Two cables run up inside a robot joint to plugs under a circuit board. The joint's motion twists them, and the twist must stop before it reaches the plugs.

Take the joint's axis as origin, with x toward the cables' side.
- The support is a round brake body, 90 mm across and 17 mm long. It must not be drilled.
- The cables run parallel to the axis at x 60.8: a 7 mm bundle at y 10.8 and a 2.5 mm one at y -10.8.
- Each is gripped by a bought push-in tie, 3 mm wide. Its peg needs a 3 mm hole, and it holds the cable 1.5 mm off the surface.
- The housing's bore, 139 mm across, surrounds everything.
- A tie can pull with 80 N.
- At least 29 mm along the axis must stay free for the plugs. The board lies 24 mm past one end of the brake; at the other end stands the motor's sleeve, 108 mm across.
- 200 a year are needed.

Since the brake can't be drilled, the clamp is a small saddle glued to its side. Its back is hollowed to 90.06 mm, so it fits the round body with a thin film of adhesive.

The front has two steps, because the cables differ in thickness but run in one plane. One face lies at x 55.8 for the 7 mm bundle, the other at x 58.05 for the 2.5 mm one. With the ties' 1.5 mm of lift, both cables then sit at x 60.8. A 3 mm hole in each face takes the peg.

The saddle is 10 mm high. Its glued area is about 310 mm², so an 80 N pull makes 0.26 MPa on average. But a pull along the cables acts 17 mm out from the glue and tilts the saddle: 80 × 17 / (31.6 × 10² / 6) makes 2.6 MPa at the glue's edge, and glue on PA12 can be trusted with only a few. A saddle 6 mm high would save length for the plugs, but bring the edge to about 7 MPa. Glued on 1 mm clear of the sleeve, the 10 mm saddle still leaves 30 mm for the plugs.

The hollow back, the steps and the cross holes would need several set-ups on a mill, or a mould. At 200 a year, sintered PA12 gives the finished shape with neither.

CAD program (FreeCAD, mm):

```python
"""Large lead clamp. Bonded to the brake. Its two ties are drawn tight round the leads from the branch, so that their twist stops short of the plugs under the board"""

import math
import FreeCAD as App
import Part
from FreeCAD import Vector

BOND = 0.06  # play of a bonded seat
HEAVY_D, BUS_D = 7, 2.5  # bundles of loose FEP cores: 2 x 4 mm2 to the elbow, and the bus of 4 x AWG 24
LEAD_TIE_LIFT, LEAD_TIE_HOLE = 1.5, 3  # the push-mount ties on the boards and the lead clamps
LEAD_CLAMP_H = 10  # of the large clamp, so that a pull along the cables doesn't tilt it off its glue; the smaller joints have less room

d, wall = 147, 4
sleeve_d, brake_d = 108, 90
branch_d = HEAVY_D
bore = d - 2 * wall
lane_r, plug_y = (sleeve_d + bore) / 4, sleeve_d / 10  # cables pass between sleeve and housing
lane_x = math.sqrt(lane_r ** 2 - plug_y ** 2)


def clamp_ties():
    """The places of a lead clamp's two ties."""
    return [Vector(lane_x - cable_d / 2 - LEAD_TIE_LIFT, side * plug_y, LEAD_CLAMP_H / 2) for side, cable_d in ((1, branch_d), (-1, BUS_D))]


branch_tie, bus_tie = clamp_ties()
brake_r = (brake_d + BOND) / 2
end_y = plug_y + 5
end_x = math.sqrt(brake_r ** 2 - end_y ** 2)

outline = Part.makePolygon([
    Vector(end_x, end_y, 0),
    Vector(branch_tie.x, end_y, 0),
    Vector(branch_tie.x, 0, 0),
    Vector(bus_tie.x, 0, 0),
    Vector(bus_tie.x, -end_y, 0),
    Vector(end_x, -end_y, 0),
])
seat = Part.Arc(Vector(end_x, -end_y, 0), Vector(brake_r, 0, 0), Vector(end_x, end_y, 0)).toShape()
clamp = Part.Face(Part.Wire(outline.Edges + [seat])).extrude(Vector(0, 0, LEAD_CLAMP_H))

for place in (branch_tie, bus_tie):
    clamp = clamp.cut(Part.makeCylinder(LEAD_TIE_HOLE / 2, place.x, Vector(0, place.y, place.z), Vector(1, 0, 0)))

result = clamp
Part.show(result)
```
